This block carries either end of a screw-driven slide and bolts it to a machine. We need 3,000 a year.

Measure from the spindle axis at the outer end face:
- Two steel tubes, 29.94 mm across, lie 35 mm either side. Hold them firmly, but removably.
- The machine face is 27 mm below. Its M6 screws stand 25 mm in, 57 mm either side.
- A 26 mm bearing starts 16 mm in: 12 mm wide and fixed, or 8 mm wide and floating. An M28 × 1 ring, threaded 8 to 13 mm deep, holds the fixed one.
- An 18 mm sleeve passes inward.
- A motor flange brings a 30 h7 spigot, 5 mm long, and four M6 screws, 40 mm across by 30 mm high.
- The carriage stops against the inner face, 50 mm in.

Thrust reaches 2,650 N; each tube adds 1,000 N crosswise. Width limit 145 mm, height 60 mm.

The tubes need a firm grip that lets go again, so each bore is slit 2.5 mm wide from the side and closed by two M6 screws. Their nuts sit in hexagon pockets, 11 mm across flats, which come free in a gravity die casting of A356. At 3,000 a year that suits better than milling.

The closing clamps bend the webs beside the centre bore. The bearing seat and the 30 mm pilot are therefore relieved by 0.25 mm at the sides and locate above and below. The tube bores stand 0.04 mm further out than the tubes, because clamping pushes the tubes inward.

The seat ends 28 mm in, so the narrow bearing has 4 mm to float. A 4 mm shoulder, bored 23 mm, backs the outer ring only and passes the sleeve. The machine screws' heads bear on seats 21 mm above the base, below the slits, and do not disturb the clamps. Coating comes before machining, so bores and seats stay bare.

The model, in build123d:

```python
"""End block."""

import math
from build123d import *

WIDTH = 130
AXIS_HEIGHT = 27  # tubes and screw above a block's mounting face
TUBE_PITCH = 70
LEAD_IN = 0.5  # chamfer on bores and shaft ends
EDGE_BREAK = 0.3  # on machined edges that a hand meets
TUBE_BORE = 30  # before its clamp closes
BLOCK_LENGTH = 50
BLOCK_HEIGHT = 52
BLOCK_TOP = BLOCK_HEIGHT - AXIS_HEIGHT
BLOCK_RADIUS = 1.5
DRAFT = 1
SLIT = 2.5
SLIT_LIP = 0.5  # chamfer on a slit's lips, where they are cast
MOUNT_PITCH = 114  # across the unit, for M6 screws
CLAMP_PITCH = 32  # along the unit
POCKET_FLATS, POCKET_RADIUS = 11, 1
HEAD_POCKET = 7
NUT_POCKET = 14
MOUNT_POCKET = 20
MOUNT_SEAT = 21  # under a mounting screw's head, below the slit
MOUNT_COUNTERBORE = 10.5
M6_CLEARANCE = 6.6
WINDOW_D = 25  # round the screw, in the cast face
UPRIGHT_HOLES = (92, 35)  # for M5 screws, to stand the unit on its end
UPRIGHT_D = 5.5
ACCESSORY_HOLES = 28  # square of blind holes in the cast face
ACCESSORY_D = 4.2
ACCESSORY_DEPTH = 12
BEARING_D = 26
FIXED_WIDTH = 12
BEARING_RECESS = 16  # from the machined face to either bearing
OUTER_LAND_D = 23
CLAMP_SHIFT = 0.04  # a clamp pushes its tube toward the screw as it closes, so its bore lies this much further out
PILOT_D = 30  # centres a motor flange
PILOT = 8
RETAINER_D, RETAINER_PITCH, RETAINER_THREAD = 28, 1, 6  # M28 x 1
RETAINER_CORE = RETAINER_D - RETAINER_PITCH
SEAT_MOUTH = BEARING_RECESS - LEAD_IN
BEARING_SEAT = BEARING_RECESS + FIXED_WIDTH
SIDE_RELIEF_D, SIDE_RELIEF_OFFSET = 25, 0.75  # the seat bears above and below, and is 0.25 clear where the clamps bend the webs inward
PILOT_RELIEF_D = PILOT_D - (BEARING_D - SIDE_RELIEF_D)  # the pilot likewise, within its chamfer
SHOULDER = 4
END_WINDOW = BLOCK_LENGTH - BEARING_SEAT - SHOULDER
FLANGE_HOLES = (40, 30)  # M6, for a motor flange or spindle clamp
FLANGE_THREAD = 12
FLANGE_DRILL = 16


def corners(a, b):
    """The four points of a hole pattern a by b."""
    return [(i * a / 2, j * b / 2) for i, j in ((-1, -1), (1, -1), (1, 1), (-1, 1))]


CLAMP_BORES = [(side * (TUBE_PITCH / 2 + CLAMP_SHIFT), 0) for side in (-1, 1)]
MOUNTS = [(BLOCK_LENGTH / 2, side * MOUNT_PITCH / 2) for side in (-1, 1)]
CLAMPS = [(BLOCK_LENGTH / 2 + x, y) for x, y in corners(CLAMP_PITCH, MOUNT_PITCH)]
SIDE_RELIEFS = [(side * SIDE_RELIEF_OFFSET, 0) for side in (-1, 1)]
MACHINED_FACE = Plane(origin=(0, 0, 0), x_dir=(0, -1, 0), z_dir=(-1, 0, 0))
CAST_FACE = Plane.YZ.offset(BLOCK_LENGTH)
TOP_FACE = Plane.XY.offset(BLOCK_TOP)
MOUNTING_FACE = Plane(origin=(0, 0, -AXIS_HEIGHT), x_dir=(1, 0, 0), z_dir=(0, 0, -1))


def on(plane, points):
    return Locations(*[plane * Pos(*p) for p in points])


def drill(d, depth):
    """A blind hole with the drill's point and a broken edge, down from the current locations."""
    point = d / 2 / math.tan(math.radians(59))
    with BuildPart(mode=Mode.PRIVATE) as tool:
        with BuildSketch(Plane.XZ):
            Polygon((0, 0), (0, -depth - point), (d / 2, -depth), (d / 2, -EDGE_BREAK), (d / 2 + EDGE_BREAK, 0), align=None)
        revolve(axis=Axis.Z)
    return tool.part


def stepped_hole(d, length, drilled, depth, mouth=0, point=True):
    """A blind hole that is tapped or reamed to d, with the drill's hole below it and a chamfer at its mouth."""
    tip = depth + point * drilled / 2 / math.tan(math.radians(59))
    entry = [(d + 2 * mouth, 0), (d, -mouth)] if mouth else [(d, 0)]
    return turned([(0, 0), *entry, (d, -length), (drilled, -length), (drilled, -depth), (0, -tip)])


def turned(profile):
    """A solid of revolution about z through (diameter, z) points."""
    with BuildPart(mode=Mode.PRIVATE) as part:
        with BuildSketch(Plane.XZ):
            with BuildLine():
                Polyline([(d / 2, z) for d, z in profile], close=True)
            make_face()
        revolve(axis=Axis.Z)
    return part.part


def hexagon_pocket(depth, stock=0):
    """A cast pocket for an M6 nut or screw head, down from a face that may still carry stock."""
    with BuildPart(mode=Mode.PRIVATE) as pin:
        with BuildSketch(Plane.XY.offset(stock)):
            RegularPolygon(POCKET_FLATS / 2 + stock * math.tan(math.radians(DRAFT)), 6, major_radius=False)
        extrude(amount=-depth - stock, taper=DRAFT)
        fillet(pin.edges().group_by(Axis.Z)[1], POCKET_RADIUS)
    return pin.part


def slit_groove(stock=0):
    """A cast vee along a side and the cast face. The saw takes its root, and its flanks stay as the slit's coated lips."""
    side, depth = WIDTH / 2, SLIT / 2 + SLIT_LIP
    with BuildPart(mode=Mode.PRIVATE) as groove:
        with BuildLine() as path:
            FilletPolyline((-stock, side), (BLOCK_LENGTH, side), (BLOCK_LENGTH, TUBE_PITCH / 2), radius=BLOCK_RADIUS)
        with BuildSketch(Plane.YZ.offset(-stock)) as vee:
            Polygon((side - depth, 0), (side + depth, -2 * depth), (side + depth, 2 * depth), align=None)
            fillet(vee.vertices().sort_by(Axis.X)[0], BLOCK_RADIUS)
        sweep(path=path.line)
    return groove.part


def block_casting(window_depth, stock=0):
    """The cast form of a block, with stock on its machined face and its mounting face."""
    head_pocket, mount_pocket, nut_pocket = hexagon_pocket(HEAD_POCKET), hexagon_pocket(MOUNT_POCKET), hexagon_pocket(NUT_POCKET, stock)
    groove = slit_groove(stock)
    grooves = [groove, groove.mirror(Plane.XZ)]
    with BuildPart() as casting:
        with BuildSketch(Plane.XY.offset(-AXIS_HEIGHT - stock)):
            with Locations((-stock, 0)):
                Rectangle(BLOCK_LENGTH + stock, WIDTH, align=(Align.MIN, Align.CENTER))
        extrude(amount=BLOCK_HEIGHT + stock)
        fillet([e for e in casting.edges() if e.center().X > 1 and e.center().Z > 1 - AXIS_HEIGHT], BLOCK_RADIUS)
        with on(TOP_FACE, CLAMPS):
            add(head_pocket, mode=Mode.SUBTRACT)
        with on(TOP_FACE, MOUNTS):
            add(mount_pocket, mode=Mode.SUBTRACT)
        with on(MOUNTING_FACE, CLAMPS):
            add(nut_pocket, mode=Mode.SUBTRACT)
        with BuildSketch(CAST_FACE):
            Circle(WINDOW_D / 2)
        extrude(amount=-window_depth, taper=DRAFT, mode=Mode.SUBTRACT)
        add(grooves, mode=Mode.SUBTRACT)
    return casting.part


def block_with_clamps(window_depth):
    """The casting with its slits, and its holes for clamps, mounting and accessories."""
    accessory_hole = drill(ACCESSORY_D, ACCESSORY_DEPTH)
    casting = block_casting(window_depth)
    with BuildPart() as block:
        add(casting)
        faced = block.faces().sort_by(Axis.X)[0].edges() + block.faces().sort_by(Axis.Z)[0].edges()
        chamfer([e for e in block.edges() if e in faced and abs(e.center().Z) > SLIT], EDGE_BREAK)
        with on(TOP_FACE, CLAMPS):
            Hole(M6_CLEARANCE / 2)
        with on(TOP_FACE, MOUNTS):
            CounterBoreHole(M6_CLEARANCE / 2, MOUNT_COUNTERBORE / 2, BLOCK_HEIGHT - MOUNT_SEAT)
        with on(MOUNTING_FACE, MOUNTS):
            CounterSinkHole(M6_CLEARANCE / 2, M6_CLEARANCE / 2 + EDGE_BREAK, MOUNT_SEAT, 90)
        for face in (MACHINED_FACE, CAST_FACE):
            with on(face, corners(*UPRIGHT_HOLES)):
                CounterSinkHole(UPRIGHT_D / 2, UPRIGHT_D / 2 + EDGE_BREAK, counter_sink_angle=90)
        with on(CAST_FACE, corners(ACCESSORY_HOLES, ACCESSORY_HOLES)):
            add(accessory_hole, mode=Mode.SUBTRACT)
        with Locations(*[(BLOCK_LENGTH / 2, side * WIDTH / 2) for side in (-1, 1)]):
            Box(BLOCK_LENGTH, WIDTH - TUBE_PITCH, SLIT, mode=Mode.SUBTRACT)
        vee = (SLIT + 2 * EDGE_BREAK) / math.sqrt(2)  # breaks the slits' lips in the machined face
        with Locations(*[(0, side * WIDTH / 2) for side in (-1, 1)]):
            Box(vee, WIDTH - TUBE_PITCH, vee, rotation=(0, 45, 0), mode=Mode.SUBTRACT)
    return block.part


blank = block_with_clamps(END_WINDOW)
flange_hole = stepped_hole(6, FLANGE_THREAD, 5, FLANGE_DRILL, LEAD_IN)
retainer_hole = stepped_hole(RETAINER_D, RETAINER_THREAD, RETAINER_CORE, SEAT_MOUTH - PILOT, EDGE_BREAK, point=False)
with BuildPart() as block:
    add(blank)
    for face in (MACHINED_FACE, CAST_FACE):
        with on(face, CLAMP_BORES):
            CounterSinkHole(TUBE_BORE / 2, TUBE_BORE / 2 + LEAD_IN, counter_sink_angle=90)
    with Locations(MACHINED_FACE):
        CounterSinkHole(PILOT_D / 2, PILOT_D / 2 + LEAD_IN, PILOT, 90)
        Hole(OUTER_LAND_D / 2)
    with BuildSketch(MACHINED_FACE):
        with Locations(*SIDE_RELIEFS):
            Circle(PILOT_RELIEF_D / 2)
    extrude(amount=-PILOT, mode=Mode.SUBTRACT)
    with Locations(MACHINED_FACE.offset(-PILOT)):
        add(retainer_hole, mode=Mode.SUBTRACT)
    with Locations(MACHINED_FACE.offset(-SEAT_MOUTH)):
        CounterSinkHole(BEARING_D / 2, BEARING_D / 2 + EDGE_BREAK, BEARING_SEAT - SEAT_MOUTH, 90)
    with BuildSketch(MACHINED_FACE.offset(-SEAT_MOUTH)):
        with Locations(*SIDE_RELIEFS):
            Circle(SIDE_RELIEF_D / 2)
    extrude(amount=SEAT_MOUTH - BEARING_SEAT, mode=Mode.SUBTRACT)
    with on(MACHINED_FACE, corners(*FLANGE_HOLES)):
        add(flange_hole, mode=Mode.SUBTRACT)

result = block.part
```
